Design the long shaft that takes a small motor's torque through a robot's hollow forearm drive to a mitre gear. Distances run back from the gear's apex. The gear has an 8 mm D-bore, 7.5 mm across the flat, from 10.5 to 17.5 mm; a shim lies behind it, 1 mm thick as drawn and picked from 0.75 to 1.35 mm to set the backlash. Two ball bearings, 10 x 15 x 4 mm, sit at 18.5 to 22.5 mm and at 473 to 477 mm. Their outer rings begin at a diameter of 11.9 mm. A coupling clamps a 10 mm end between 534 and 543 mm, and the motor's own shaft begins at 549 mm. Between the bearings the surrounding tube has a 14 mm bore. The shaft turns at up to 5400 rpm with 0.9 Nm; 1000 are built each year.

Speed decides this shaft, not torque. On a 455 mm span a 12 mm steel shaft whirls at about 7000 rpm, which clears 5400, and it leaves 1 mm of air in the tube. A 10 mm shaft would whirl at about 5900 rpm, too close.

It is bright C45 bar, turned only at its ends; the bar's own surface serves in between. The length is 534.2 mm.

Both bearings push on from the ends onto 10 mm journals, against shoulders of 11.2 mm. The full 12 mm would rub on the outer rings. The front journal stops 0.2 mm inside its bearing, and the 8 mm end stops 0.3 mm inside the gear, or 0.05 mm with the thinnest shim. A screw in the M3 thread at the end can therefore clamp gear, shim and inner ring together against the shoulder. A flat 0.5 mm deep carries the torque into the D-bore.

The model, in build123d:

```python
"""A6 shaft, from the coupling's end at z = 0 toward the gear, whose apex is at z = 545. Places named _X count from the robot's elbow, with the apex at 860."""

import math
from typing import NamedTuple
from build123d import *

FOREARM_L = 860
X, Y, Z = Vector(1, 0, 0), Vector(0, 1, 0), Vector(0, 0, 1)
LEAD = 0.5  # lead-in chamfer of seats, spigots and shaft ends
FLAT = 0.5  # depth of the flat in a D-bore
KEY = 3
KEY_IN_SHAFT = 1.8
NOTCH_DEPTH = 1.5
PITCH = {3: 0.5, 4: 0.7, 5: 0.8, 6: 1, 8: 1.25, 10: 1.5, 12: 1.75, 16: 2, 20: 2.5}
DRILL_POINT = 140


class Holes(NamedTuple):
    """Drilled holes at spots of a face; thread: the tapped depth; sink: diameter and depth of a counterbore; fine: a fine thread's pitch."""
    face: Plane
    spots: list
    d: float
    depth: float
    thread: float = 0
    sink: tuple = (0, 0)
    through: bool = False
    reamed: bool = False
    fine: float = 0


class Seat(NamedTuple):
    """A round seat below a face; cored: the hole that is there before; above: how high metal may stand over the face; fit: H7."""
    face: Plane
    d: float
    depth: float
    cored: float = 0
    lead: float = LEAD
    above: float = 0
    fit: bool = True


class Pocket(NamedTuple):
    """A pocket or a flat whose floor is the face, cleared up to a height."""
    face: Plane
    length: float
    width: float
    corner: float
    height: float


class Groove(NamedTuple):
    """A ring groove in a face; d: its middle line."""
    face: Plane
    d: float
    width: float
    depth: float


class Keyseat(NamedTuple):
    """The round-ended seat of a key, along the face's x."""
    face: Plane
    length: float


class Notch(NamedTuple):
    """A 90 degree V along the face's x, open at both ends."""
    face: Plane
    length: float
    depth: float = NOTCH_DEPTH


def facing(at, way, across=None):
    """The plane of a face at a point that looks a given way."""
    return Plane(at, x_dir=across or (Y if abs(way.X) > 0.9 else X), z_dir=way)


MIDDLE = [(0, 0)]


def tapped(face, spots, m, thread, through=False):
    return Holes(face, spots, m, thread if through else thread + 3 * PITCH[m], thread, through=through)


def outline(plane, points):
    """A sketch through corners (u, v) or (u, v, radius)."""
    with BuildSketch(plane) as sketch:
        Polygon(*[p[:2] for p in (points if sum(a[0] * b[1] - a[1] * b[0] for a, b in zip(points, [*points[1:], points[0]])) > 0 else points[::-1])], align=None)
        for u, v, radius in (p for p in points if len(p) > 2):
            fillet(sketch.vertices().sort_by_distance((u, v, 0))[0], radius)
    return sketch.sketch


def lengthwise(plane):
    """The sketch plane (radius, height) through a face's axis."""
    return Plane(plane.origin, x_dir=plane.x_dir, z_dir=-plane.y_dir)


def turn(points, plane=Plane.XY, mode=Mode.ADD):
    """Revolves corners (radius, height) about the plane's axis."""
    return revolve(outline(lengthwise(plane), points), Axis(plane.origin, plane.z_dir), mode=mode)


def sleeve(bore, d, z0, z1, plane=Plane.XY, mode=Mode.ADD):
    turn([(bore / 2, z0), (d / 2, z0), (d / 2, z1), (bore / 2, z1)], plane, mode)


def block(x0, x1, y0, y1, z0, z1, corner=0, plane=Plane.XY, taper=0, mode=Mode.ADD):
    with BuildSketch(plane.offset(z0)) as sketch:
        with Locations(((x0 + x1) / 2, (y0 + y1) / 2)):
            RectangleRounded(x1 - x0, y1 - y0, corner) if corner else Rectangle(x1 - x0, y1 - y0)
    extrude(sketch.sketch, z1 - z0, taper=taper, mode=mode)


def stepped(start, *steps, inside=False, lead=LEAD):
    """The line (radius, height) of a shaft or a bore from steps (diameter, up to), with a lead-in at both ends."""
    line, way = [], lead if inside else -lead
    for d, end in steps:
        line += [(d / 2, start), (d / 2, end)]
        start = end
    (r0, z0), (r1, z1) = line[0], line[-1]
    return [(r0 + way, z0), (r0, z0 + lead), *line[1:-1], (r1, z1 - lead), (r1 + way, z1)]


def lathe(outer, inner=None):
    turn(outer + (inner or [(0, outer[0][1]), (0, outer[-1][1])])[::-1])


def machine(*features):
    """Cuts holes, seats and pockets into the part that is being built."""
    for f in features:
        if isinstance(f, Pocket):
            block(-f.length / 2, f.length / 2, -f.width / 2, f.width / 2, 0, f.height, f.corner, f.face, mode=Mode.SUBTRACT)
        elif isinstance(f, Groove):
            sleeve(f.d - f.width, f.d + f.width, -f.depth, 0, f.face, Mode.SUBTRACT)
        elif isinstance(f, Keyseat):
            with BuildSketch(f.face) as slot:
                SlotOverall(f.length, KEY)
            extrude(slot.sketch, KEY_IN_SHAFT, both=True, mode=Mode.SUBTRACT)
        elif isinstance(f, Notch):
            across = Plane(f.face.origin, x_dir=f.face.y_dir, z_dir=f.face.x_dir)
            extrude(outline(across, [(0, -f.depth), (f.depth + 1, 1), (-f.depth - 1, 1)]), f.length / 2, both=True, mode=Mode.SUBTRACT)
        elif isinstance(f, Seat):
            mouth = [(f.d / 2, -f.lead), (f.d / 2 + f.lead, 0), (0, 0)] if f.lead else [(f.d / 2, f.above), (0, f.above)]
            turn([(0, -f.depth), (f.d / 2, -f.depth), *mouth], f.face, Mode.SUBTRACT)
        else:
            r, depth = (f.d - PITCH[f.d] if f.thread and not f.through else f.d) / 2, f.depth + 0.5 * (f.through or f.reamed)
            line = [(0, -depth - r / math.tan(math.radians(DRILL_POINT / 2))), (r, -depth)]
            if f.thread and not f.through:
                line += [(r, -f.thread), (f.d / 2, -f.thread)]
            line += [(f.d / 2, -f.sink[1]), (f.sink[0] / 2, -f.sink[1]), (f.sink[0] / 2, 0)] if f.sink[0] else [(f.d / 2, 0)]
            drill = turn([*line, (0, 0)], mode=Mode.PRIVATE)
            with Locations(*[f.face.location * Pos(u, v) for u, v in f.spots]):
                add(drill, mode=Mode.SUBTRACT)


class Motor(NamedTuple):
    """Servo motor: flange face at z = 0, shaft toward -z, sockets on +x."""
    square: float
    length: float
    shaft: float
    shaft_l: float
    pilot: float
    circle: float
    screw: int
    flange: float
    cap_l: float
    key: float
    grams: int
    name: str

    @property
    def ring(self):
        """The bore of the O-ring under its pilot."""
        return self.pilot - 5


HAND_MOTOR = Motor(58, 135, 9, 20, 40, 66, 4, 7, 10, 0, 1500, "AC servo motor 58 frame 400 V 0.8 Nm 1.4 A 8000 rpm with resolver and 24 V brake")
BEARING = {"6814": (70, 90, 10), "6008": (40, 68, 15), "6806": (30, 42, 7), "6804": (20, 32, 7), "6201": (12, 32, 10), "6000": (10, 26, 8), "6900": (10, 22, 6), "6700": (10, 15, 4)}
BEARING_PLATE_X = 291
PLATE_FRONT = 335
TUBE_JOURNAL, TUBE_SEAT, TUBE_BEARING_W = BEARING["6804"]


def flat(d, z0, z1):
    """The flat on a shaft, on its +x side."""
    return Pocket(facing((d / 2 - FLAT, 0, (z0 + z1) / 2), X, Z), z1 - z0, 20, 4, 2)


LARGE_MITRE, SMALL_MITRE = (1.5, 28, 6, TUBE_JOURNAL, 18.5, 31, 30), (1.25, 20, 4.5, 8, 10.5, 17.5, 15)
MITRE_END = SMALL_MITRE[4] + 0.3  # a shaft ends just inside its small mitre gear, so that the end screw clamps the gear
TUBE_X, INNER_X = PLATE_FRONT - TUBE_BEARING_W, BEARING_PLATE_X + HAND_MOTOR.shaft_l + 4
TUBE_L, INNER_L = FOREARM_L - LARGE_MITRE[4] - TUBE_X, FOREARM_L - MITRE_END - INNER_X
INNER_D = 12
INNER_JOURNAL, INNER_SEAT, INNER_BEARING_W = BEARING["6700"]
INNER_BEARING_X = (383, TUBE_X + TUBE_L - INNER_BEARING_W)  # the rear bearing floats; the front one is bonded against its shoulder, and sets the mitre gear's depth
INNER_OUTER = stepped(0, *[(d, x - INNER_X) for d, x in (
    (INNER_JOURNAL, INNER_BEARING_X[0] + INNER_BEARING_W), (11.2, INNER_BEARING_X[0] + INNER_BEARING_W + 2), (INNER_D, INNER_BEARING_X[1] - 2), (11.2, INNER_BEARING_X[1]),
    (INNER_JOURNAL, INNER_BEARING_X[1] + INNER_BEARING_W - 0.2), (SMALL_MITRE[3], FOREARM_L - MITRE_END))])
INNER_FLAT = flat(SMALL_MITRE[3], INNER_L - 7, INNER_L + 4)
INNER_TAP = tapped(Plane.XY.offset(INNER_L), MIDDLE, 3, 6)

with BuildPart() as shaft:
    lathe(INNER_OUTER)
    machine(INNER_FLAT, INNER_TAP)

result = shaft.part
```
